- Purpose: on the front of a transformer's high-voltage coil, hold six steel nuts behind the tap leads, so that tightening a tap screw does not strain the welds of the leads.
- Datum: the middle of a flat on the coil, 162 mm wide.
- Each nut is a plate 30 mm wide, 22 mm high and 12 mm thick, with 7 mm corners. From the left they stand at 25 mm steps, from −62.5 to +62.5 mm, in turn 24 mm below and above the middle.
- The leads pass over the nuts with their undersides 12 mm off the flat. The shortest begin to step down to the coil 40.5 mm above and below the middle.
- A 15 mm wide tape band crosses the middle from side to side.
- Load: 25 N·m at each screw, and the push of the spanner.
- Neighbouring nuts in a row differ by 59 V. The winding can near 210 °C in an overload.
- Needed: 300 a year, three per transformer.

The screws' torque has to go into the coil's body and not into the lead welds. So the nuts sit in closed windows of an insulating board that beds on the coil.

The board is milled from 12 mm silicone-glass laminate, grade G-7. That thickness fills the space between flat and leads, and equals that of the nuts, so the spanner's push passes straight through to the coil. The heat decides the material: common glass-polyester laminate is rated for about 130 to 160 °C in long use, at least 50 °C short of what the winding can near. G-7 is rated for about 220 °C.

Each window is 30.4 × 22.4 mm, 0.2 mm larger than its nut on every side. The nut drops in but cannot turn. The 7.2 mm corners can be cut with a round tool.

At 170 × 80 mm, the board leaves 7.3 mm beside the outer windows and 4.8 mm above and below the rows. Its edges stay 0.5 mm short of where the shortest leads begin to step down. Windows in one row are 19.6 mm apart, ample for 59 V. Between the rows a plain strip 25.6 mm high gives the 15 mm band a seat.

CAD program (CadQuery, mm):

```python
"""Tap board. Bedded on the flat of the coil, it keeps the push and the torque of the spanner from the welds of the leads."""

import cadquery as cq

TAP_ACROSS = 25
TAP_RISE = 48
TAPS = 6
TAP_POST = (30, 22)
TAP_POST_R = 7
TAP_POST_PLAY = 0.2
TAP_BOARD = TAP_BOARD_W, TAP_BOARD_H, TAP_BOARD_T = 170, 80, 12  # silicone-glass laminate G-7, for the heat of the winding
TAP_BOARD_R = 10
TAP_POINTS = [((k - (TAPS - 1) / 2) * TAP_ACROSS, (k % 2 - 1 / 2) * TAP_RISE) for k in range(TAPS)]  # from the left: below and above the middle in turn
ON_BASE = (True, True, False)

blank = cq.Workplane("XY").box(*TAP_BOARD, centered=ON_BASE).edges("|Z").fillet(TAP_BOARD_R)

posts = (
    cq.Workplane("XY")
    .pushPoints(TAP_POINTS)
    .rect(*[side + 2 * TAP_POST_PLAY for side in TAP_POST])
    .extrude(TAP_BOARD_T)
    .edges("|Z")
    .fillet(TAP_POST_R + TAP_POST_PLAY)
)

result = blank.cut(posts)
```
